A chain hoist must switch off at both ends of travel. Under its body both runs of the chain pass through one rocker; a sprung stop on either run lifts that end and presses a switch.

Datum: axis of the load run, x sideways, y to the rear, in mm.

- Slack run at y = 57.5. Links are 13.2 wide; the stops' springs are 24 outside and must not pass.
- Tilt axis along x, at y = 18, 7.5 above the rocker; ±7 degrees. A channel 36 wide, joined along the rocker's top, carries the pivot and stiffens it.
- Switch plungers press down at x = 26.5, y = 3 and 33.
- Centring springs stand at x = -27, y = 3 and 33, each located by a 3 mm rivet.
- Behind y = 39 the rocker reaches into a bag through a gap 44 wide.
- A stop pushes with up to about 190 N. Damp air. 4,000 a year.

One flat plate can touch all six points, so the rocker is laser-cut from 2 mm DC01. The channel gives it stiffness. Both are zinc-plated together against damp.

Each run passes through a 20 mm eye. That leaves 3.4 mm beside a link, and 2 mm of overlap all round under a 24 mm spring.

The body is 28 mm wide and reaches 14 mm past each run, which leaves 4 mm of steel round the eyes and passes the bag's 44 mm gap with room. A cross arm, 63 mm wide, reaches the switch plungers and the springs. It ends at y = 36.5, ahead of the bag.

Plungers and springs sit 15 mm from the tilt axis, so 7 degrees moves them 1.8 mm. The load run has a lever of 18 mm and the slack run 39.5, so the slack chain needs less than half the force to trip its switch. Two 3.1 mm holes take the rivets.

The model, in FreeCAD:

```python
"""Limit lever. A rocker round both falls: the stop on either one tips it onto that end's switch."""

import FreeCAD as App
import Part
from FreeCAD import Vector
from math import cos, hypot, pi, radians, sin, sqrt


def polar(radius, angle, centre=(0, 0)):
    return (centre[0] + radius * cos(radians(angle)), centre[1] + radius * sin(radians(angle)))


WIRE = 4
PITCH = 12
POCKETS = 5
PITCH_R = hypot(PITCH / sin(pi / 2 / POCKETS), WIRE / cos(pi / 2 / POCKETS)) / 2
UPRIGHT_R = sqrt(PITCH_R ** 2 - ((PITCH - WIRE) / 2) ** 2)
WHEEL = (UPRIGHT_R, -24)
SLACK_ANGLE = 90 / POCKETS
SHEET = 2
LEVER_PIVOT = (18, -82.5)
LEVER_Z = -92
LEVER_ARM = 15
LEVER_WING, LEVER_NOSE, LEVER_EYE = (31.5, 18.5), 14, 20  # half sizes of the cross arm; reach past each fall, and the hole for it
CENTRING_X = -27


def bore(shape, d, start, end, centre):
    return shape.cut(Part.makeCylinder(d / 2, end - start, Vector(*centre, start)))


def prism(corners, start, end):
    """A polygon, extruded from start to end; a third number rounds that corner."""
    points = [Vector(c[0], c[1], start) for c in corners]
    solid = Part.Face(Part.makePolygon(points + points[:1])).extrude(Vector(0, 0, end - start))
    for radius in sorted({c[2] for c in corners if len(c) > 2}):
        middles = [Vector(c[0], c[1], (start + end) / 2) for c in corners if len(c) > 2 and c[2] == radius]
        edges = [e for e in solid.Edges if any(e.CenterOfMass.distanceToPoint(m) < 1e-4 for m in middles)]
        solid = solid.makeFillet(radius, edges)
    return solid


SLACK_RUN = 5 * PITCH + WIRE
SLACK_Y = polar(SLACK_RUN, SLACK_ANGLE - 90, polar(PITCH_R, SLACK_ANGLE, WHEEL))[0]

y, (reach, half) = LEVER_PIVOT[0], LEVER_WING
side = [(LEVER_NOSE, -LEVER_NOSE, 6), (LEVER_NOSE, y - half, 2), (reach, y - half, 2), (reach, y + half, 2), (LEVER_NOSE, y + half, 2), (LEVER_NOSE, SLACK_Y + LEVER_NOSE, 6)]
lever = prism([*side, *[(-c[0], *c[1:]) for c in side[::-1]]], LEVER_Z, LEVER_Z + SHEET)
for at in (0, SLACK_Y):
    lever = bore(lever, LEVER_EYE, LEVER_Z, LEVER_Z + SHEET, (0, at))
for s in (-1, 1):
    lever = bore(lever, 3.1, LEVER_Z, LEVER_Z + SHEET, (CENTRING_X, y + s * LEVER_ARM))

result = lever
Part.show(result)
```
